On the side of a motor housing, the power lead's connections need a watertight lid that comes off from outside. Origin: the housing's flat side, in the middle of the lid's place; X along the motor, lead leaving toward −X.

A rubber gasket, 27.8 x 21.8 mm and 1.5 thick, is to be pressed to 1.2. Its grommet, 3.5 mm thick, surrounds the 7 mm lead, whose axis is 7 mm up. Two bosses at (0, ±7.5), 5 mm across and 2.8 high with 3 degrees of taper, have M2.5 threads.

Inside lie a lead clamp, 4.8 x 16.2 at x −6.8, 11.5 high; an earth screw at (8.6, 5.3), 9 high; and a loop of wire up to 10.7. The lid may stand 25 mm high.

Live parts at 220 V, housing near 100 °C, water jets. We build 40,000 motors a year with one each.

Flame-retardant, glass-filled PBT insulates the live parts and stands the heat. It is injection-moulded, with one core for the room, the grommet's notch and the screw holes.

The block is 28 x 22 mm at its foot, and its top is 13.5 mm above the housing. It has 1.8 mm walls and sides that lean in. That leaves 11.7 mm under the roof, just over the clamp.

Two columns sit on the housing's bosses. They stop the rim 1.2 mm above the housing, so the gasket gets the same squeeze however hard the screws are turned. The screw seats are at 11 mm, and the 2.5 mm heads end flush with the top in recesses open to the sides.

The notch in the front wall is round over the lead, and its flanks spread by 10 degrees toward the housing. As the screws pull the block down, this wedge presses the grommet round the lead.

The part in CadQuery (millimetres):

```python
"""Power block."""

import math
import cadquery as cq

CLEAR = {2: 2.4, 2.5: 2.9, 3: 3.4}  # clearance holes, ISO 273 medium
BLOCK_L = 28
BLOCK_W = 22
BLOCK_TOP_L = 27.2
BLOCK_TOP_W = 19.4
BLOCK_H = 13.5
BLOCK_R, BLOCK_SCREW_Y, BLOCK_SEAT, BLOCK_SINK_D = 0.8, 7.5, 11, 5
BLOCK_WALL, BLOCK_BOSS_D, BLOCK_BOSS_H, BLOCK_COLUMN_D = 1.8, 5, 2.8, 6.8
GASKET_GAP = 1.2
LEAD_H, NOTCH_LEAN = 7, 10
GROMMET_T = 3.5


def tan(degrees):
    return math.tan(math.radians(degrees))


def polar(r, degrees):
    return r * math.cos(math.radians(degrees)), r * math.sin(math.radians(degrees))


def block_outline(z, inset=0):
    """The power block across, at a height above the housing."""
    share = (z - GASKET_GAP) / (BLOCK_H - GASKET_GAP)
    length = BLOCK_L + (BLOCK_TOP_L - BLOCK_L) * share - 2 * inset
    width = BLOCK_W + (BLOCK_TOP_W - BLOCK_W) * share - 2 * inset
    sketch = cq.Sketch().rect(length, width).vertices().fillet(BLOCK_R)
    return sketch.moved(cq.Location(cq.Vector(0, 0, z)))


def grommet_outline(x, grip=0):
    """The wedge-shaped notch in the power block's front wall, round over the lead; the grommet is larger by its grip."""
    radius = BLOCK_H - BLOCK_WALL - LEAD_H + grip
    wide, rise = polar(radius, NOTCH_LEAN)
    foot = wide + (LEAD_H + rise) * tan(NOTCH_LEAN)
    return (
        cq.Workplane("YZ", origin=(x, 0, 0))
        .moveTo(-wide, LEAD_H + rise)
        .lineTo(-foot, 0)
        .lineTo(foot, 0)
        .lineTo(wide, LEAD_H + rise)
        .threePointArc((0, LEAD_H + radius), (-wide, LEAD_H + rise))
        .close()
    )


def cones(z, bottom_r, top_r, height):
    """A cone at each screw, standing at a height."""
    cone = cq.Solid.makeCone(bottom_r, top_r, height)
    return cq.Workplane("XY", origin=(0, 0, z)).pushPoints(screws).eachpoint(lambda loc: cone.moved(loc), True)


screws = [(0, BLOCK_SCREW_Y), (0, -BLOCK_SCREW_Y)]
room = (
    cq.Workplane("XY")
    .placeSketch(block_outline(GASKET_GAP, BLOCK_WALL), block_outline(BLOCK_H - BLOCK_WALL, BLOCK_WALL))
    .loft(ruled=True)
    .cut(cones(GASKET_GAP, BLOCK_COLUMN_D / 2, BLOCK_COLUMN_D / 2 + BLOCK_H * tan(1), BLOCK_H))
)
block = (
    cq.Workplane("XY")
    .placeSketch(block_outline(GASKET_GAP), block_outline(BLOCK_H))
    .loft(ruled=True)
    .faces(">Z")
    .edges()
    .fillet(0.5)
    .cut(room)
    .cut(grommet_outline(-BLOCK_L / 2).extrude(GROMMET_T))
)

# Each screw has a seat for the housing's boss, a hole, and a head recess that opens to the side
recesses = (
    cq.Workplane("XY", origin=(0, 0, BLOCK_SEAT))
    .pushPoints([(0, BLOCK_SCREW_Y + 2), (0, -BLOCK_SCREW_Y - 2)])
    .slot2D(4 + BLOCK_SINK_D, BLOCK_SINK_D, 90)
    .extrude(BLOCK_H - BLOCK_SEAT + 1, taper=-2)
)
block = (
    block
    .cut(cones(0, BLOCK_BOSS_D / 2 + 0.1, BLOCK_BOSS_D / 2 + 0.1 - BLOCK_BOSS_H * tan(3), BLOCK_BOSS_H))
    .cut(cones(0, CLEAR[2.5] / 2 + BLOCK_SEAT * tan(0.6), CLEAR[2.5] / 2, BLOCK_SEAT))
    .cut(recesses)
)

result = block
```
